Two places in a valve drive's gear train need the same wheel, so plan for 6,000 a year.

In both it is fixed on a steel shaft with a knurled seat, 10.08 mm across and 5 mm long, against a shoulder formed by the shaft's own teeth. In both it meshes with a 13-tooth pinion, module 1, 20°, profile shift +0.3, at a centre distance of 36.5 mm. One pinion is steel and 7 mm wide. The other is acetal, 6 mm wide, and slides out of mesh along its axis when someone works the valve by hand.

The harder place passes 8 Nm at worst, from wheel to shaft. Speeds are low: at most about 25 turns in 35 s. Grease is put in once, for life.

The centre distance fixes 2 × 36.5 - 13 = 60 teeth, with a shift of -0.3 to suit the pinions. The tip diameter is 61.4 mm.

I make it a plain disc, 5 mm thick, as long as its seat. A flat blank can be laser cut from plate, bored, and hobbed. It needs no hub, because the knurl carries the torque.

At 8 Nm the tooth force is 8,000 / 30 = 267 N. Over 5 mm of face at module 1 that is 53 MPa, and roughly 130 MPa at the tooth root with the form factor. 42CrMo4 takes that easily, and nitriding gives the flanks wear resistance for a life on one greasing.

The bore is 10 mm, so the 10.08 mm knurl bites as the wheel is pressed on. For that the bore must stay soft: coat it with stop-off paint before nitriding, because a hard case there would flatten the knurl. Both pinions are wider than the wheel, so its full face can work.

CAD program (CadQuery, mm):

```python
"""Small wheel."""

from math import acos, cos, degrees, pi, radians, sin, tan
import cadquery as cq

WHEEL_TEETH, SHIFT, BACKLASH = 60, 0.3, 0.08
MODULES = (2, 1.25, 1, 1, 0.8, 0.6)
WHEEL_Z = ((5, 16.5), (18, 26), (27, 32), (33, 38), (27, 32), (33, 37))
ARBORS = ((16, 20, 21), (6, 9, 10), (6, 9, 10))  # journal, body and knurled seat of the steel pinions


def polar(r, angle):
    return r * cos(radians(angle)), r * sin(radians(angle))


def tip_diameter(stage, teeth):
    return MODULES[stage] * (teeth + 2 - 2 * SHIFT)


def gear_outline(stage, teeth):
    """Involute teeth of 20 degrees, the first one on +x."""
    m, angle, shift = MODULES[stage], radians(20), -SHIFT
    base, tip = m * teeth / 2 * cos(angle), tip_diameter(stage, teeth) / 2
    root = tip - 2.25 * m
    pitch = 360 / teeth

    def flank(r, side, middle):
        roll = acos(base / r)
        half = (pi / 2 + 2 * shift * tan(angle) - BACKLASH / m) / teeth + tan(angle) - angle - tan(roll) + roll
        return polar(r, middle + side * degrees(half))

    outline = cq.Workplane("XY").moveTo(*flank(root, -1, 0))
    for i in range(teeth):
        middle = i * pitch
        outline = (
            outline
            .threePointArc(flank((root + tip) / 2, -1, middle), flank(tip, -1, middle))
            .threePointArc(polar(tip, middle), flank(tip, 1, middle))
            .threePointArc(flank((root + tip) / 2, 1, middle), flank(root, 1, middle))
            .threePointArc(polar(root, middle + pitch / 2), flank(root, -1, middle + pitch))
        )
    return outline.close()


stage = 2

result = (
    gear_outline(stage, WHEEL_TEETH)
    .extrude(WHEEL_Z[stage][1] - WHEEL_Z[stage][0])
    .faces(">Z")
    .workplane(origin=(0, 0, 0))
    .hole(ARBORS[stage - 1][2])
)
```
